A row of eight status lamps shines out of a load port's header. Each lamp should appear as one evenly lit field, not as a bright point. This part covers the row. Sizes count from its middle.
- Light cells: eight, each 31 x 26 at a pitch of 34, in a black ABS bar with a front face of 306 x 36. The part is carried on that face.
- Screw heads: 5.5 across, in 6.5 recesses in the same face at ±147 across and ±12 up. They stand 1.5 proud.
- Header cover: 5.9 ahead of the bar's face, with an opening of 273 x 27. The part's edges should not show in it.
- Wiped with alcohol and water.
- Yearly need: 200.

To turn a point of light into a field, the sheet has to scatter it, so I choose opal polycarbonate, 1 mm thick. Acrylic would scatter as well, but it can craze when it is wiped with alcohol.

It is a plain rectangle of 283 x 36 mm, cut by laser and glued to the bar. It reaches 5 mm past the cover's opening at each end and 4.5 mm above and below. The laser may brown the cut edge, but the overlap hides it: with 4.9 mm between sheet and cover, the upper and lower edges stay out of sight up to about 40° from straight ahead.

The length also stays clear of the screws. The sheet ends at 141.5 from the middle, and their recesses begin at 143.75. It therefore lies flat without holes or notches.

The part in CadQuery (millimetres):

```python
"""Status window. Opal sheet, so that each cell glows as one field."""

import cadquery as cq

WINDOW_W = 273
WINDOW_T = 1
BAFFLE = (306, 36)

overlap, corner_r = 5, 1

result = (
    cq.Workplane("XY")
    .rect(WINDOW_W + 2 * overlap, BAFFLE[1])
    .extrude(WINDOW_T)
    .edges("|Z")
    .fillet(corner_r)
)
```
